- Turns the motion of an eccentric into the lift that rolls a toy animal's eyes.
- Datum: the pivot, a fixed 4 mm ABS post. Depths are from the toy's middle plane.
- **At the pivot:** room from a plate at 6 to a 6 mm washer at 8.
- **Eccentric (nylon):** 9 mm disc, from 6.15 to 8.65, on a shaft 19.4 mm behind and 1 mm above. Its throw is 1.6 mm, at 82 rpm.
- **Lifted plate:** 2 mm thick, centred on the middle plane. Its slot, 2.5 mm high and 3.8 long, is centred 20.9 mm ahead and 5.6 above when down. It must rise about 3.4 mm.
- **Load:** about 0.2 N at the plate, by estimate. Gripped eyes are not a load case.
- A child fits it, 100,000 times a year.

Eccentric and lifted plate lie on opposite sides of the pivot and at different depths. The answer is a flat two-armed lever with a pin that stands off it sideways.

- Acetal runs on the nylon disc and the ABS post. All features stand along the pivot, so a two-plate mould is enough.
- The plate part is 1.7 mm thick, in a room of 2 mm, so the screw can be tight without braking it.
- The fork is 9.25 mm wide inside, and open at its end, so the disc can move along it as it turns. The throw rocks it by 9.4 degrees, which lifts the far end by 3.4 mm.
- The pin is 2.2 mm and crosses the whole lifted plate. Until just before it, a stouter 3.4 mm root carries the 5 mm of overhang.
- The fork's prongs are only 1.8 mm wide. That is plenty for 0.2 N, but they would bend if the eyes were held.

The part in build123d (millimetres):

```python
"""Lever. The origin is its pivot. The fork spans the eye cam, and the pin raises the lifting plate."""

import math
from build123d import *

CORE_DRAFT = 0.6  # ribs, bosses and bores
LEAD_IN = 0.3
RUN = 0.25
CRANK = (63.4, 48.3)
EYE_CAM_D = 9
EYE_CAM_THROW = 1.6
LEVER, LEVER_TIP, LEVER_BACK, LEVER_T, LEVER_POST_D, LEVER_PIN_D, LEVER_TIP_R = (44, 47.3), (22.5, 52.9), 6.15, 1.7, 4, 2.2, 2.2
LIFTER_T = 2


def polar(centre, radius, angle):
    return centre[0] + radius * math.cos(math.radians(angle)), centre[1] + radius * math.sin(math.radians(angle))


def heading(a, b):
    return math.degrees(math.atan2(b[1] - a[1], b[0] - a[0]))


def slope(angle):
    return math.tan(math.radians(angle))


EYE_CAM = (CRANK[0], CRANK[1] + EYE_CAM_THROW)
LEVER_ARM = (LEVER_TIP[0] - LEVER[0], LEVER_TIP[1] - LEVER[1])


def inset(points, by):
    """The polygon with every side moved inward."""
    area = sum(a[0] * b[1] - b[0] * a[1] for a, b in zip(points, points[1:] + points[:1]))
    moved = []
    for a, b, c in zip(points[-1:] + points[:-1], points, points[1:] + points[:1]):
        before, after = heading(a, b), heading(b, c)
        bend = (after - before + 180) % 360 - 180
        moved.append(polar(b, math.copysign(1, area) * by / math.cos(math.radians(bend / 2)), before + bend / 2 + 90))
    return moved


def contour(outline, z=0, by=0):
    """A closed wire at height z. A point starts a straight side, a list of points a curved one."""
    runs = [run if isinstance(run, list) else [run] for run in outline]
    points, edges = [(*p, z) for p in inset([p for run in runs for p in run], by)], []
    points.append(points[0])
    for run in runs:
        span, points = points[: len(run) + 1], points[len(run) :]
        edges.append(Edge.make_spline(span) if len(run) > 1 else Edge.make_line(*span))
    return Wire(edges)


def post(at, d, root, tip, draft=CORE_DRAFT):
    """A round post or core pin of diameter d at its tip, which thickens toward its root."""
    plane, long = Plane((*at, tip), x_dir=(1, 0, 0), z_dir=(0, 0, root - tip)), abs(tip - root)
    return Solid.make_cone(d / 2, d / 2 + long * slope(draft), long, plane) if draft else Solid.make_cylinder(d / 2, long, plane)


def spigot(at, d, root, tip):
    """A post with a lead-in at its tip."""
    r, lead = d / 2, math.copysign(LEAD_IN, root - tip)
    return turned([(0, tip), (r - LEAD_IN, tip), (r, tip + lead), (r + abs(root - tip - lead) * slope(CORE_DRAFT), root), (0, root)], at)


def turned(profile, at=(0, 0)):
    """A profile of (radius, z), revolved about Z."""
    return Solid.revolve(Plane.XZ * Face(contour(profile)), 360, Axis.Z).translate((*at, 0))


def hull(a, radius_a, b, radius_b, z):
    """The wire round two circles."""
    way, spread = heading(a, b), math.degrees(math.acos((radius_a - radius_b) / math.dist(a, b)))
    back = [(*polar(a, radius_a, way + turn), z) for turn in (spread, 180, -spread)]
    front = [(*polar(b, radius_b, way + turn), z) for turn in (-spread, 0, spread)]
    return Wire([Edge.make_three_point_arc(*back), Edge.make_line(back[2], front[0]), Edge.make_three_point_arc(*front), Edge.make_line(front[2], back[0])])


def arm(a, radius_a, b, radius_b, *levels, ruled=True):
    """A solid through the wire round two circles at several levels: (z, inset) each."""
    return Solid.make_loft([hull(a, radius_a - by, b, radius_b - by, z) for z, by in levels], ruled)


tip, way, reach = LEVER_ARM, heading(LEVER, EYE_CAM), math.dist(LEVER, EYE_CAM)
gap, levels = EYE_CAM_D + RUN, ((LEVER_BACK, 0), (LEVER_BACK + LEVER_T, 0))
with BuildPart() as lever:
    add([arm((0, 0), 3.4, tip, LEVER_TIP_R, *levels), arm((0, 0), 3.3, polar((0, 0), reach - 9.3, way), 2.4, *levels)])
    with BuildSketch(Plane.XY.offset(LEVER_BACK)), Locations(Location(polar((0, 0), reach, way), way)):  # fork
        with Locations((2, 0)):
            SlotOverall(gap + 12, gap + 3.6)
            SlotOverall(gap + 8, gap, mode=Mode.SUBTRACT)
        with Locations((10.5, 0)):
            Rectangle(14, 20, mode=Mode.SUBTRACT)
    extrude(amount=LEVER_T)
    add([post(tip, LEVER_PIN_D + 1.2, LEVER_BACK + 0.5, LIFTER_T / 2 + 0.4), spigot(tip, LEVER_PIN_D, LIFTER_T, -LIFTER_T / 2 - 0.4)])
    add(post((0, 0), LEVER_POST_D + RUN + 0.05, LEVER_BACK - 1, LEVER_BACK + 3, 0), mode=Mode.SUBTRACT)

result = lever.part
```
